- Guards a pipette's volume setting against knocks: down it blocks the drive sleeve, 2.5 mm higher it frees it. It must stay in either place.
- Heights from the slot floor in the bridge where it rests when down; y runs forward from the sleeve's axis.
- Sleeve: 50 upright teeth, radius 7 to 7.9 mm, 0.58 to 0.36 mm thick, height −0.2 to 2.2.
- Bridge, lower guide: 3.6 × 2 mm, y 13.1, height −10 to −4. Upper guide: slot 3.6 mm wide, crossed at y 10.2 by one 5.5 × 1 mm, height 0 to 10.1; inside it, 9.1 mm radius is free.
- Detent ridge on the bridge: from y 15 to a peak at y 15.6, height −9.
- Upper stop: wheel rim at 10.5, radius 8.6 to 10.3.
- Handle: shoulder at 1, front y 19.7. The pressed ejector comes down to 5.8 above the slider; at y 12.9 to 14.7 its two legs reach down to 0.7 beside it, with 3.66 mm free between them.
- Loads: 0.3 N·m on the sleeve, 20 N from the thumb.
- 50,000 a year; ethanol wiping.

Blocking 0.3 N·m at the sleeve's teeth means 300/7.55 = 40 N. One tooth, 0.62 mm thick at its root, is weak for that, so a curved jaw carries nine, at 4.4 N each. They point downward in sharp roofs and slip into a gap at any digit.

The thumb pushes well in front of the guides and tends to tilt the slider. A leg of 3.4 × 1.8 mm below and two rails, 5.3 mm across, above therefore guide it over 18 mm of height. The head ends 8 mm up, so it meets the wheel's rim after 2.5 mm.

Acetal slides well and makes a good spring, so leg, jaw and detent are one injection moulding. The detent is a prong 1.3 mm thick. Its nose bends 0.6 mm over the ridge, 10.25 mm from the root: 1.5 × 1.3 × 0.6/10.25² = 1.1% strain.

A 1.8 mm arm passes 0.2 mm over the handle's shoulder to a thumb tab with two ribs.

CAD program (CadQuery, mm):

```python
"""Lock slider, drawn down. Z counts from the handle's lower rim: the bridge's slot floor, the brief's zero, lies at Z = 88.5. Forward is -Y."""

import cadquery as cq
from math import radians, tan

SHOULDER = 89.5
ROWS = [(0, 12.5, 0, -12.5, 12.5, 0), (15, 12.7, -0.3, -14.7, 13.6, 15), (32, 12.6, -1.8, -17.2, 14.4, 32),
        (48, 12.3, -3.3, -18.8, 14.7, 48), (62, 12.2, -3.8, -19.5, 14.7, 62), (76, 12.3, -2.9, -19.7, 15, 74),
        (SHOULDER, 12.3, -0.2, -19.7, 16.8, 84)]
PLATE = 2
BRIDGE_Z = 78.5
BACKLASH = 0.16  # a tooth is thinner by so many modules
DRIVE_GEAR = (0.3, 50, -0.3, BACKLASH)
DIGIT = 360 / DRIVE_GEAR[1]  # one tooth of the drive gear is one microlitre
WHEEL_Z = 99
HUB_Z = BRIDGE_Z - 1.2
LOCK_TRAVEL = 2.5
LOCK_T = 3.4
LOCK_ARM = 91.5
LOCK_LEG_Y = -13.1
LOCK_LEG = 1.8
RIDGE_Y, RIDGE_Z, DETENT, PRONG_T = -15.6, BRIDGE_Z + PLATE / 2, 0.6, 1.3
RAIL_Y = -10.2
RAIL_T = 0.9
RAIL_SPAN = 5.3
SPLINE, JAW_TOOTH = [(7, 0.58), (7.9, 0.36)], [(8.1, 0.62), (7.2, 0.28)]
JAW_R = 9
JAW_H = 3
JAW_TEETH = 9
JAW_Z = LOCK_ARM - JAW_H


def lock_tooth(sizes, height):
    """A tooth of the lock on +X, which ends in a sharp roof, so that it always finds a gap."""
    sections = []
    for r, t in sizes:
        points = [(-t / 2, 0), (t / 2, 0), (t / 2 - 0.02, height - 1.2 * t), (0, height), (0.02 - t / 2, height - 1.2 * t)]
        sections.append(cq.Wire.makePolygon([cq.Vector(r, y, z) for y, z in points], close=True))
    return cq.Workplane(obj=cq.Solid.makeLoft(sections, True))


under, top = SHOULDER + 0.2, WHEEL_Z - LOCK_TRAVEL
tooth = lock_tooth(JAW_TOOTH, JAW_H).rotate((0, 0, 0), (1, 0, 0), 180).translate((0, 0, LOCK_ARM))
leg_back, leg_front, tab = LOCK_LEG_Y + LOCK_LEG / 2, LOCK_LEG_Y - LOCK_LEG / 2, ROWS[-1][3] - 0.3
prong, nose, wing = RIDGE_Y - 0.2, RIDGE_Z - LOCK_TRAVEL / 2, tan(radians(JAW_TEETH * DIGIT / 2))

# arm, leg, stop post and sprung prong
slider = (
    cq.Workplane("YZ")
    .polyline([(tab, LOCK_ARM), (tab, under), (prong - PRONG_T, under), (prong - PRONG_T, nose - 0.9), (prong, nose - 0.9), (RIDGE_Y + DETENT, nose), (prong, nose + 1.4),
               (prong, JAW_Z), (leg_front, JAW_Z), (leg_front, HUB_Z), (leg_back, HUB_Z), (leg_back, JAW_Z),
               (-8.4, JAW_Z), (-8.4, top), (-11, top), (-11, LOCK_ARM)])
    .close()
    .extrude(LOCK_T / 2, both=True)
)
rail = cq.Workplane("XY", origin=(0, RAIL_Y, JAW_Z)).box(RAIL_SPAN, RAIL_T, top - JAW_Z, centered=(True, True, False))
slider = slider.union(rail)

# jaw
sector = (
    cq.Workplane("XY", origin=(0, 0, JAW_Z))
    .polyline([(0, 0), (-10 * wing, -10), (10 * wing, -10)])
    .close()
    .extrude(JAW_H)
)
jaw = (
    cq.Workplane("XY", origin=(0, 0, JAW_Z))
    .circle(JAW_R)
    .circle(SPLINE[1][0] + 0.1)
    .extrude(JAW_H)
    .intersect(sector)
)
slider = slider.union(jaw)
for i in range(JAW_TEETH):
    slider = slider.union(tooth.rotate((0, 0, 0), (0, 0, 1), 270 + (i - JAW_TEETH // 2) * DIGIT))

thumb = (
    cq.Workplane("XZ", origin=(0, tab, SHOULDER - 0.45))
    .rect(4.8, 5.5)
    .extrude(1.4)
    .edges("|Y and <Z")
    .fillet(2.2)
    .edges("|Y and >Z")
    .fillet(0.8)
)
grips = (
    cq.Workplane("YZ", origin=(0, tab - 1.3, SHOULDER))
    .pushPoints([(0, dz) for dz in (-1, 1)])
    .circle(0.45)
    .extrude(3.4 / 2, both=True)
)

result = slider.union(thumb).union(grips)
```
